- A port-side skin for a flooded, 1000 mm diameter underwater hull with an aluminium frame. Five a year.
- Datum: distances aft of the nose; angles from port horizontal, down negative.
- Seam centre lines: ends at 2030 and 3735 mm; top at −4.6° back to 2525 mm, then +17°; foot at −66°. Gaps are 2 mm.
- Sonar faces to leave open: two bars from 2495 to 3695 mm, at −5.8 to −13.8° and −25.8 to −33.8°, joined by a crosspiece from 2795 to 3005 mm.
- A folding leg needs everything open below −54.5° from 2105 mm aft, below −50° from 3520 mm, and below −46.5° between 2140 and 2310 mm. The corners of these openings may be rounded by 40, 70 and 55 mm, in that order: the leg clears them.
- Support 5.2 mm under the outside: frames at 2010–2050, 2505–2545 and 3715–3755 mm, and a rail under the +17° seam. The sonar's carrier plate lies at −20°, 445 mm from the axis.
- Pressure: 61 MPa on both faces.

This skin is 1703 mm long and must keep its screw holes over the frame's at depth. A plastic one would shorten by about 12 mm; aluminium shortens with the frame. The hull is a plain cylinder here, so 5 mm 5052-H32 sheet is laser cut and rolled to 500 mm radius, with no forming tool. The sonar's cut-out stays in by small tabs until the sheet is rolled: without it the tongues beside it could leave the rolls nearly flat, up to 2.8 mm off the curve.

The sonar's H-shaped window leaves two tongues of skin, each about 105 mm wide. The forward one is 300 mm long and the aft one 690, both free at one end. Four of the thirteen flush M6 screws therefore go through the tongues at −20°, into stand-offs on the carrier: one forward, three aft at about 227 mm spacing. Three more follow the rail under the top seam, and six sit on the frames.

The lower edge is stepped to follow the leg, its thicker tip and its root, with corners of 40 to 70 mm radius.

The model, in build123d:

```python
"""Left flank, in its place on the hull.

x runs forward from the nose, so distances aft are negative here; y is to port, and z up from the hull's axis.
"""

import math
from functools import cache
from typing import NamedTuple
from build123d import *

LENGTH, HULL_R = 5600, 500
BOW_X, BOW_OGIVE = -1696, 3570                 # where the taper starts, and its radius
TAIL_X, TAIL_OGIVE = -4370, 2150
SKIN, SEAM = 5, 2
NOSE_SEAM = -396
PANEL_AFT = -1325
SHOULDER_SEAM, SAIL_SEAM, DECK_SEAM, CAP_SEAM = -2030, -2525, -3735, -5420
BOW_JOINT, TAIL_JOINT, BAND = -1716, -4310, 20  # section joints; the band that each frame shows
WAIST = -4.6
COVER_EDGE = 17
CROWN_EDGE = 46
CROWN_Z = 360
DIMPLE_D, DIMPLE_DEPTH = 7, 0.5
ARRAY_X, ARRAY_BARS, ARRAY_CROSS = (-2495, -3695), [(-5.8, -13.8), (-25.8, -33.8)], (-2795, -3005)
FRAME = 40
FRAMES = {"nose": -382, "bow": -955, "bow tunnel": -1305, "bow joint": BOW_JOINT + FRAME, "fore joint": BOW_JOINT,
          "boom": -2010, "fore battery": -2505, "aft battery": -3715, "aft joint": TAIL_JOINT + FRAME,
          "tail joint": TAIL_JOINT, "stern tunnel": -4660, "fin": -5010, "tail": -5392}     # their forward faces
MID_BARS = (52.5, 127.5)
STRINGER_ANGLES = (6.5, 173.5, -173.5, -6.5)
STRINGER_SCREWS = (-530, -630, -730, -840)
BATTEN_X = (-2830, -3130, -3430)
COVER_POSTS_X = (-2935, -3325)
ARRAY_POSTS_X, EAR_ANGLE = (-2775, -3025, -3252, -3479), 21.9       # stand-offs under the tongues of the H; an angle for the belly's screws, not for this skin
GROOVE_X, GROOVE_ANGLES = (-2105, -3990), (-54.5, -66)
BULB_POCKET, ROOT_POCKET = (-3520, -50), ((-2140, -2310), -46.5)
SADDLE_X = (-2600, -3020)
PITCH = {4: 0.7, 5: 0.8, 6: 1, 8: 1.25, 10: 1.5, 12: 1.75, 16: 2, 20: 2.5}
CLEARANCE = {4: 4.5, 5: 5.5, 6: 6.6, 8: 9, 10: 11, 12: 13.5, 16: 17.5}
BASE = (Align.CENTER, Align.CENTER, Align.MIN)


def sin(degrees):
    return math.sin(math.radians(degrees))


class Holes(NamedTuple):
    """Like holes, each along -z of its place. A tapped one has its thread's diameter and depth."""
    places: list
    d: float
    depth: float
    tap: bool = False
    sink: float = 0
    bore: tuple = ()
    ream: bool = False
    above: float = 1
    fine: float = 0
    point: bool = False                        # the drill's point shows

    @property
    def core(self):
        """Diameter and depth of the tap drill."""
        step = 0.05 if self.d < 13 else 0.25
        pitch = self.fine or PITCH[self.d]
        return round((self.d - pitch) / step) * step, self.depth + 3 * pitch


def countersink(d, sink, depth):
    """90 degrees; with spline faces, which cut a doubly curved skin more surely than a cone does."""
    profile = [(0, 1), (sink / 2 + 1, 1), (d / 2, (d - sink) / 2), (d / 2, -depth), (0, -depth)]
    return turned(Turning(profile, edge=0)).solid().transform_geometry(Matrix())


def drill(*groups):
    for holes in groups:
        if not holes.places:
            continue
        with Locations(*holes.places):
            if holes.sink:
                add(countersink(holes.d, holes.sink, holes.depth), mode=Mode.SUBTRACT)
            elif holes.point:
                add(turned(Turning([(0, 1), *steps(1, (holes.d, -holes.depth)), (0, -holes.depth - 0.3 * holes.d)], edge=0)), mode=Mode.SUBTRACT)
            elif holes.bore:
                CounterBoreHole(holes.d / 2, holes.bore[0] / 2, holes.bore[1], holes.depth)
            else:
                for d, depth in [(holes.d, holes.depth)] + ([holes.core] if holes.tap else []):
                    with Locations((0, 0, -depth)):
                        Cylinder(d / 2, depth + holes.above, align=BASE, mode=Mode.SUBTRACT)


def countersunk(places, screw, depth):
    """ISO 10642."""
    return Holes(places, CLEARANCE[screw], depth + 1, sink=2.24 * screw)


class Turning(NamedTuple):
    """Half a section, clockwise: points (r, z), or (r, z, radius) after an arc.

    Grooves are (r at the bottom, from z, to z). A nut thread stands at its core in the profile.
    """
    profile: list
    grooves: tuple = ()
    threads: tuple = ()
    edge: float = 0.5


def half_section(turning):
    """With a lead-in chamfer on every square outside edge."""
    points = turning.profile
    with BuildSketch() as section:
        with BuildLine():
            for a, b in zip(points, points[1:] + points[:1]):
                RadiusArc(a[:2], b[:2], b[2]) if len(b) > 2 else Line(a[:2], b[:2])
        make_face()
        for a, b, c in zip(points[-1:] + points, points, points[1:] + points[:1]):
            before, after = Vector(b[:2]) - Vector(a[:2]), Vector(c[:2]) - Vector(b[:2])
            square = len(b) == len(c) == 2 and abs(before.dot(after)) < 1e-6 and before.cross(after).Z < 0
            starts = [t for t in turning.threads if t.start == b[1] and abs(t.d / 2 - b[0]) < t.pitch]
            size = (0.7 if starts[0].male else 0.5) * starts[0].pitch if starts else turning.edge
            if b[0] and square and 0 < size < min(before.length, after.length) - 0.5:
                chamfer(section.vertices().sort_by_distance((*b[:2], 0))[0], size)
    return section.sketch


def turned(turning):
    section = half_section(turning)
    hollows = [(t.d / 2, t.start, t.end) for t in turning.threads if not t.male]
    with BuildPart() as part:
        with BuildSketch(Plane.XZ):
            add(section)
            for r, z0, z1 in turning.grooves:
                with Locations((r + 50, (z0 + z1) / 2)):
                    Rectangle(100, abs(z1 - z0), mode=Mode.SUBTRACT)
            for r, z0, z1 in hollows:
                with Locations((0, (z0 + z1) / 2)):
                    Rectangle(2 * r, abs(z1 - z0), mode=Mode.SUBTRACT)
        revolve(axis=Axis.Z)
    return part.part


def steps(z, *rounds):
    """Profile points from z on: each round is (diameter, the z that it runs to)."""
    points = []
    for d, end in rounds:
        points += [(d / 2, z), (d / 2, end)]
        z = end
    return points


def taper(x):
    """The end of the hull that x lies toward: its way, start, ogive radius, the centre and radius of its round tip."""
    way, start, ogive, tip = (1, BOW_X, BOW_OGIVE, 0) if x > -LENGTH / 2 else (-1, TAIL_X, TAIL_OGIVE, -LENGTH)
    run = abs(tip - start)
    round_r = (ogive ** 2 - run ** 2 - (ogive - HULL_R) ** 2) / (2 * (ogive - run))
    return way, start, ogive, tip - way * round_r, round_r


def hull_r(x, depth=0.0):
    """The radius at x of the surface that lies depth under the outside."""
    way, start, ogive, centre, round_r = taper(x)
    if way * (x - start) <= 0:
        return HULL_R - depth
    if (x - start) / (centre - start) <= (ogive - depth) / (ogive - round_r):
        return math.sqrt((ogive - depth) ** 2 - (x - start) ** 2) - ogive + HULL_R
    return math.sqrt(max((round_r - depth) ** 2 - (x - centre) ** 2, 0))


def on_hull(x, angle, depth=0.0):
    """A place on the outside, or depth under it, with z pointing out and x forward."""
    lean = math.degrees(math.atan2(hull_r(x - 0.01) - hull_r(x + 0.01), 0.02))
    return Rot(angle - 90, 0, 0) * Pos(x, 0, hull_r(x)) * Rot(0, lean, 0) * Pos(0, 0, -depth)


def radial(x, angle, radius):
    """A place with z pointing straight away from the axis and x forward."""
    return Rot(angle - 90, 0, 0) * Pos(x, 0, radius)


def middle(frame):
    return FRAMES[frame] - FRAME / 2


HALF = SEAM / 2
HALF_ANGLE = math.degrees(HALF / HULL_R)
SCREW_IN = 10                                  # from a seam to its screws
SCREW_ANGLE = math.degrees(SCREW_IN / HULL_R)
SIDE_CARRIERS = (-20, -160)
BOW_END, MID_FORE = BOW_JOINT + BAND + HALF, BOW_JOINT - BAND - HALF
MID_AFT, TAIL_FORE = TAIL_JOINT + BAND + HALF, TAIL_JOINT - BAND - HALF


def rows(*stations):
    return [(x, angle) for x, *angles in stations for angle in angles]


def other_side(screws):
    return [(x, 180 - angle) for x, angle in screws]


def both_sides(screws):
    return screws + other_side(screws)


def upside_down(screws):
    return [(x, -angle) for x, angle in screws]


PANEL_SCREWS = rows((NOSE_SEAM, 32, 70), (middle("bow"), 26, 70), (PANEL_AFT + SCREW_IN, 56, 80))
CHEEK_SCREWS = rows((NOSE_SEAM - SCREW_IN, 9.5, -9.5), *[(x, STRINGER_ANGLES[0], STRINGER_ANGLES[3]) for x in STRINGER_SCREWS],
                    (PANEL_AFT - SCREW_IN, 36, 16, -16, -36), (BOW_END + SCREW_IN - HALF, 37.5, 7.5, -22.5, -37.5))
SCREWS = {
    "nose": both_sides(rows((NOSE_SEAM + SCREW_IN, 9.5, -9.5))),
    "upper panel": PANEL_SCREWS,
    "lower panel": upside_down(PANEL_SCREWS),
    "cheek": CHEEK_SCREWS,
    "bow crown": both_sides(rows((PANEL_AFT - SCREW_IN, 62), (BOW_END + SCREW_IN - HALF, 67.5))),
    "fore crown": both_sides(rows((MID_FORE - SCREW_IN + HALF, 67.5), (SHOULDER_SEAM + SCREW_IN, 62))),
    "fore side": rows((MID_FORE - SCREW_IN + HALF, 4, 37.4), (SHOULDER_SEAM + SCREW_IN, 4, 37.4)),
    "shoulder": rows((SHOULDER_SEAM - SCREW_IN, 0, 30, 60), (SAIL_SEAM + SCREW_IN, 2, 13)),
    "cover": rows((SAIL_SEAM - SCREW_IN, 30, 60), (DECK_SEAM + SCREW_IN, 30, 60), *[(x, COVER_EDGE + SCREW_ANGLE) for x in BATTEN_X],
                  *[(x, MID_BARS[0]) for x in COVER_POSTS_X]),
    "sail nose": both_sides(rows((SHOULDER_SEAM - SCREW_IN, 69), (SAIL_SEAM + SCREW_IN, 69))),
    "sail": both_sides(rows((SAIL_SEAM - SCREW_IN, 69), (DECK_SEAM + SCREW_IN, 69))),
    "fore flank": rows((MID_FORE - SCREW_IN + HALF, -22.5, -52.5), (SHOULDER_SEAM + SCREW_IN, -12, -42)),
    "flank": rows((SHOULDER_SEAM - SCREW_IN, -12, -42), (SAIL_SEAM - SCREW_IN, 8, -43), (DECK_SEAM + SCREW_IN, 8, -43),
                  *[(x, COVER_EDGE - SCREW_ANGLE) for x in BATTEN_X], *[(x, SIDE_CARRIERS[0]) for x in ARRAY_POSTS_X]),
    "aft flank": rows((DECK_SEAM - SCREW_IN, 8, -43), (MID_AFT + SCREW_IN - HALF, -7.5, -52.5)),
    "belly": both_sides(rows((MID_FORE - SCREW_IN + HALF, -82.5), (SHOULDER_SEAM, -73), (DECK_SEAM, -72), (MID_AFT + SCREW_IN - HALF, -82.5),
                             *[(x, EAR_ANGLE - 90) for x in SADDLE_X])),
    "aft deck": both_sides(rows((DECK_SEAM - SCREW_IN, 24, 64), (MID_AFT + SCREW_IN - HALF, 22.5, 67.5))),
    "tail panel": rows((TAIL_FORE - SCREW_IN + HALF, 22.5, 67.5), (middle("stern tunnel"), 20, 70), (middle("fin") - 4, 20, 70), (CAP_SEAM + 9, 20, 70)),
    "tail cap": rows((CAP_SEAM - 9, 45, 135, -135, -45)),
}


def skin_holes(skin):
    return countersunk([on_hull(x, angle) for x, angle in SCREWS[skin]], 6, 2 * SKIN)


def beside_crown(z):
    return [(x, math.degrees(math.asin(z / hull_r(x)))) for x in (-1375, -1475, -1580)]


DIMPLES = {
    "nose": both_sides(rows((-77, 18), (-105, -44), (-185, 33, -33), (-182, -43), (-168, -70), (-285, 12.5, -12.5))),
    "cheek": rows((-950, 7, -7), (-985, 0), (-1215, 19.5, -19.5), (-1255, 29, -29), (-1320, 10), (-1088, -17), *[(x, WAIST + 1.5, WAIST - 1.5) for x in (-1335, -1455, -1580)])
    + beside_crown(CROWN_Z - 14) + upside_down(beside_crown(CROWN_Z - 14)),
    "bow crown": both_sides(beside_crown(CROWN_Z + 10)),
    "fore side": rows(*[(x, WAIST + SCREW_ANGLE, CROWN_EDGE - SCREW_ANGLE) for x in (-1850, -1935)]),
    "fore flank": rows(*[(x, WAIST - SCREW_ANGLE, -43, -47) for x in (-1850, -1935)]),
    "shoulder": rows((SHOULDER_SEAM - SCREW_IN, 10, 22), *[(x, WAIST + SCREW_ANGLE) for x in (-2110, -2290)]),
    "flank": rows(*[(x, WAIST - SCREW_ANGLE) for x in (-2110, -2290)]),
}


def dimples(skin, side=1):
    return Holes([on_hull(x, 90 - side * (90 - angle)) for x, angle in DIMPLES.get(skin, ())], DIMPLE_D, DIMPLE_DEPTH, point=True)


def opening(fore, aft, a0, a1, corner=0.0):
    """A cutter for a window between two stations and two angles."""
    with BuildPart() as cutter:
        with BuildSketch(Plane(radial((fore + aft) / 2, (a0 + a1) / 2, HULL_R / 2))):
            size = fore - aft, 2 * HULL_R * sin(abs(a1 - a0) / 2)
            RectangleRounded(*size, corner) if corner else Rectangle(*size)
        extrude(amount=HULL_R)
    return cutter.part


def rolled_skin(skin, fore, aft, a0, a1, *cutters):
    """Sheet cut in the flat and rolled, so that its edges are square to it."""
    edge = Edge.make_line(radial(fore, a0, HULL_R).position, radial(aft, a0, HULL_R).position)
    outside = Face.revolve(edge, a1 - a0, Axis.X)
    if cutters:
        outside = outside.cut(*cutters).faces().sort_by(SortBy.AREA)[-1]
    with BuildPart() as sheet:
        point = outside.position_at(0.5, 0.5)
        outward = outside.normal_at(point).dot(Vector(0, point.Y, point.Z)) > 0
        add(Solid.thicken(outside, -SKIN if outward else SKIN))
        drill(skin_holes(skin), dimples(skin))
    return sheet.part


FLANK_FOOT, BELOW_FLANK = GROOVE_ANGLES[1] + HALF_ANGLE, GROOVE_ANGLES[1] - 6


def bulb_opening():
    return opening(BULB_POCKET[0], GROOVE_X[1], BULB_POCKET[1], BELOW_FLANK, 70)


@cache
def make_left_flank():
    return rolled_skin(
        "flank", SHOULDER_SEAM - HALF, DECK_SEAM + HALF, FLANK_FOOT, COVER_EDGE - HALF_ANGLE,
        opening(BOW_JOINT, SAIL_SEAM - HALF, WAIST - HALF_ANGLE, COVER_EDGE + 5),
        *[opening(*ARRAY_X, *bar, 3) for bar in ARRAY_BARS], opening(*ARRAY_CROSS, ARRAY_BARS[0][1] + 2, ARRAY_BARS[1][0] - 2),
        opening(*GROOVE_X, GROOVE_ANGLES[0], BELOW_FLANK, 40), bulb_opening(), opening(*ROOT_POCKET[0], ROOT_POCKET[1], -62, 55))


result = make_left_flank()
```
